- Fixed end of a bellows in a vacuum valve, and the lid of its vacuum room. Datum: the body's register face, with the body below.
- Body: register 77 mm across and 3.5 mm deep; inside it a rebate 62.6 mm across and 2.3 mm deep for a 54 × 3 O-ring, then a 54 mm mouth. The ring should come out with this part.
- Above lies an aluminium cylinder with a 31.9 mm spigot, 1.5 mm long. It must not touch the body's rim.
- Four M4 screws pass through on a 70 mm circle, at 60, 120, 240 and 300°. Two M2.5 countersunk screws from below, at 90 and 270° on that circle, tie the part to the cylinder.
- The 316L bellows ends 3.5 mm below the datum: 47 mm outside, 45 mm cuff opening.
- A 30 mm spring passes through the middle.
- Vacuum below, air above; 120 °C bake. 1,500 a year.

I turn it from 316L bar to match the bellows it is welded to. The rim is 76.8 mm across, 0.1 mm a side inside the register, and 3.7 mm thick. That is 0.2 mm more than the register's depth, so the cylinder bears on this flange and the M4 screws clamp it fully.

Below the rim a hub 55 mm across and 2 mm high carries the O-ring, slightly stretched, so that it comes away with the part. It stays 0.3 mm off the rebate's floor.

Under the hub, a 0.5 mm weld lip behind a 1 mm relief keeps the laser's heat in thin metal. A 44.9 mm collar beyond it centres the cuff and supports the end fold. The 32 mm bore takes the spigot and clears the spring by 1 mm a side. The M2.5 heads sink 0.2 mm below the face, so they can't hold the flange off the body.

The model, in OpenSCAD:

```openscad
// Bellows flange.

$fn = 192;

EPS = 0.01;
EDGE = 0.3;
CLEAR = [[2, 2.2], [2.5, 2.9], [3, 3.4], [4, 4.5]];
BODY_TOP = 109;
REGISTER_D = 77;
REGISTER_Z = 105.5;
BOLT = 4;
BOLT_R = 35;
BOLT_ANGLES = [60, 120, 240, 300];
SEAM = 0.2;  // over the body's rim, so that the screws clamp the bellows flange alone
CYLINDER_Z = BODY_TOP + SEAM;
BELLOWS_D = 47;
CUFF_D = BELLOWS_D - 2;  // each end is trimmed just past a crest
// a thin lip for the weld to the bellows
WELD_D = 47.5;
WELD_LIP = 0.5;
WELD_RELIEF_D = 44;
WELD_RELIEF = 1;
// centres the cuff and backs the end flank, so that the weld does not flex
BACK_D = CUFF_D - 0.1;
BACK_H = 0.85;
WELD_H = WELD_RELIEF + WELD_LIP;
COLLAR_H = WELD_H + BACK_H;
FLANGE_D = REGISTER_D - 0.2;
FLANGE_T = CYLINDER_Z - REGISTER_Z;
FLANGE_BORE = 32;
// carries the body ring
HUB_D = 55;
HUB_H = 2;
TIE = 2.5;
TIE_HEAD = 5.6;
TIE_ANGLES = [90, 270];
TIE_SUNK = 0.2;

function polar(radius, angles) = [for (a = angles) [radius * cos(a), radius * sin(a)]];

BOLTS = polar(BOLT_R, BOLT_ANGLES);
TIES = polar(BOLT_R, TIE_ANGLES);
COLLAR = [[BACK_D, COLLAR_H], [BACK_D, WELD_H], [WELD_D, WELD_H], [WELD_D, 0]];
FLANGE_OUTSIDE = [
    for (p = COLLAR) [p[0], -HUB_H - p[1]],
    [HUB_D - 2 * EDGE, -HUB_H], [HUB_D, EDGE - HUB_H], [HUB_D, 0],
    [FLANGE_D - 2 * EDGE, 0], [FLANGE_D, EDGE], [FLANGE_D, FLANGE_T]
];
FLANGE_INSIDE = [
    [FLANGE_BORE + 2 * EDGE, FLANGE_T], [FLANGE_BORE, FLANGE_T - EDGE], [FLANGE_BORE, -HUB_H - COLLAR_H]
];

// The half section of a round piece, from [diameter, height] corners.
module half(outline) {
    polygon([for (p = outline) [p[0] / 2, p[1]]]);
}

// The half section of a groove or a plain ring.
module band(inner, outer, middle, width) {
    low = middle - width / 2;
    high = middle + width / 2;
    half([[inner, low], [outer, low], [outer, high], [inner, high]]);
}

// A through hole, countersunk at 90 degrees from the underside of the flange.
module tie_hole() {
    head_r = TIE_HEAD / 2 + TIE_SUNK;
    translate([0, 0, -EPS]) {
        cylinder(h = FLANGE_T + 2 * EPS, d = lookup(TIE, CLEAR));
        cylinder(h = head_r + EPS, r1 = head_r + EPS, r2 = 0);
    }
}

module flange() {
    difference() {
        rotate_extrude()
            difference() {
                half(concat(FLANGE_OUTSIDE, FLANGE_INSIDE));
                band(WELD_RELIEF_D, WELD_D + 2 * EPS, -HUB_H - WELD_RELIEF / 2, WELD_RELIEF);
            }
        for (p = BOLTS)
            translate([p[0], p[1], -EPS])
                cylinder(h = FLANGE_T + 2 * EPS, d = lookup(BOLT, CLEAR));
        for (p = TIES)
            translate(p)
                tie_hole();
    }
}

flange();
```
